- Job: one of four upright spindles that raise a robot's load platform by 50 mm.
- Datum z = 0: underside of the belt pulley's hub; z points up.
- Pulley: bore 12, 28 long, DIN 6885 key 4 x 4 x 16 centred at z 10.
- Below it: a 1 mm shim, a 6201 bearing (bore 12) from −1 to −11, a loose sleeve (bore 12.1) to −39, a 6000 bearing (bore 10) to −47, then an M8 lock nut 9.2 high. The nut must clamp this whole stack.
- Travelling nut: bronze, Tr16 x 4, 24 long; its lower end runs from z 37 to 87, with 2 mm overrun each way.
- Room at the top: a 20 mm hole, up to z 114 with the nut at its lowest.
- Load: 850 N downward if two of the four spindles carry everything; 300 rpm.
- Belt: pulls the pulley sideways at z 18, with about 500 N at the motor's rated torque.
- 1,200 a year.

Everything from the lock nut up to the pulley is clamped against one 16 mm collar, 2 mm thick, at z 28. The 12 mm seat ends at −38, 1 mm above the lower bearing, so the clamping force passes through the sleeve and not through a shoulder.

The lead thread runs from 36 to 113, which covers the nut's stroke and stays 1 mm below the room's end. Between collar and thread lies an 11 mm run-out for the tool, just under the 11.5 mm thread core. Both thread ends are chamfered 2.5 mm, past the root, so no turn ends in a feather edge.

Under the platform's load the run-out is the smallest section: 850 N / 95 mm² = 9 MPa, or 14 MPa with the 1.6 N m that turns the spindle. The belt bends the 12 mm seat harder: 500 N x 24 mm, down to the middle of the upper bearing, / 170 mm³ = 71 MPa. C45 bears both. The nut's thread sets the diameter, then, not strength.

The weakest section is the 6.2 mm undercut above the M8 thread, 30 mm², which takes the lock nut's clamping force. At 10 N m that is about 10 / (0.2 x 0.008) = 6,250 N, or 210 MPa, and some 280 MPa with the twist of tightening; C45 yields from about 305 MPa. So the nut gets 10 N m and no more: the 25 N m usual for M8 would stretch the tail past yield.

I turn it from C45 with centre holes at both ends, because a spindle 171 mm long and 16 mm thick needs the tailstock. The M8 tail and the keyway complete it.

The model, in CadQuery:

```python
"""Lift screw."""

import math
import cadquery as cq

LEAD_IN = 0.5  # chamfer on bores, spigots and shaft ends
PLATE_T = 10
PLATE_Z = 128
PLATE_TOP = PLATE_Z + PLATE_T
TR_D, TR_LEAD, TR_CORE, TR_ROOT_W = 16, 4, 11.5, 1.3  # ISO 2904 Tr16 x 4
TR_CHAMFER = 2.5  # at both ends of screw and nut it passes the thread's root, so no turn runs out in a feather edge
TOP_BEARING, FOOT_BEARING, SHIM = (12, 32, 10), (10, 26, 8), (12, 18, 1)  # 6201 and 6000, 37 apart, share the belt's pull; the 6201 takes the load
SEAT_FLANGE_T = TOP_BEARING[2]
SEAT_L = 36
SCREW_Z = PLATE_TOP + SEAT_FLANGE_T + SHIM[2]
JOURNAL_END = PLATE_TOP - SEAT_L - SCREW_Z
TAIL_THREAD, RELIEF_D, RELIEF_W = 11, 6.2, 2.15
PULLEY_BORE = 12
PULLEY_L = 28
PULLEY_KEY = (4, 16, 2.5)
PULLEY_KEY_AT = 10
COLLAR_T, RUN_OUT, RUN_OUT_D, SCREW_TOP, CENTRE_D = 2, 6, 11, 113, 3
CENTRE_DEPTH = CENTRE_D / 2 / math.tan(math.radians(30))  # centre holes for the tailstock
THREAD_FROM = PULLEY_L + COLLAR_T + RUN_OUT


def half_section(*points):
    """The section of a turned piece from (diameter, z) corners; a third number chamfers that corner."""
    corners = [cq.Vector(p[0] / 2, p[1]) for p in points]
    profile = []
    for i, (point, corner) in enumerate(zip(points, corners)):
        if len(point) > 2:
            for neighbour in (corners[i - 1], corners[(i + 1) % len(corners)]):
                profile.append(corner + (neighbour - corner).normalized() * point[2])
        else:
            profile.append(corner)
    return cq.Workplane("XZ").polyline(profile).close()


def keyway(body, d, key, z):
    """Cuts a DIN 6885 keyway toward +x in a shaft along z."""
    floor = d / 2 - key[2]
    return body.cut(cq.Workplane("YZ", origin=(floor, 0, z)).slot2D(key[1], key[0], 90).extrude(d - floor))


def cut_thread(body, root_d, open_d, root_w, z, turns):
    """Cuts a right-handed 30 degree groove, one turn at a time, from z upward."""
    mouth = root_w + abs(open_d - root_d) * math.tan(math.radians(15))
    helix = cq.Wire.makeHelix(TR_LEAD, TR_LEAD, (root_d + open_d) / 4)
    turn = (
        cq.Workplane("XZ")
        .polyline([(root_d / 2, -root_w / 2), (open_d / 2, -mouth / 2), (open_d / 2, mouth / 2), (root_d / 2, root_w / 2)])
        .close()
        .sweep(cq.Workplane(obj=helix), isFrenet=True)
    )
    for k in range(turns):
        body = body.cut(turn.translate((0, 0, z + k * TR_LEAD)))
    return body


journal, seat, step, collar = FOOT_BEARING[0] - 0.01, PULLEY_BORE - 0.01, JOURNAL_END + 0.5, PULLEY_L + COLLAR_T  # g6: the lock nut clamps inner rings, sleeve and pulley against the collar
end, shoulder = JOURNAL_END - TAIL_THREAD, JOURNAL_END + FOOT_BEARING[2] + 1

screw = half_section(
    (0, THREAD_FROM), (TR_D, THREAD_FROM, TR_CHAMFER), (TR_D, SCREW_TOP, TR_CHAMFER), (CENTRE_D, SCREW_TOP), (0, SCREW_TOP - CENTRE_DEPTH)
).revolve(360, (0, 0), (0, 1))
screw = cut_thread(screw, TR_CORE, TR_D + 1, TR_ROOT_W, THREAD_FROM - TR_LEAD, (SCREW_TOP - THREAD_FROM) // TR_LEAD + 3)

shaft = half_section(
    (0, end + CENTRE_DEPTH), (CENTRE_D, end), (8, end, 0.8), (8, step - RELIEF_W), (RELIEF_D, step - RELIEF_W), (RELIEF_D, step),
    (journal, step, LEAD_IN), (journal, shoulder), (seat, shoulder, 0.3), (seat, PULLEY_L),
    (TR_D, PULLEY_L), (TR_D, collar), (RUN_OUT_D, collar), (RUN_OUT_D, THREAD_FROM), (0, THREAD_FROM),
).revolve(360, (0, 0), (0, 1))
screw = keyway(screw.union(shaft), PULLEY_BORE, PULLEY_KEY, PULLEY_KEY_AT)

result = screw
```
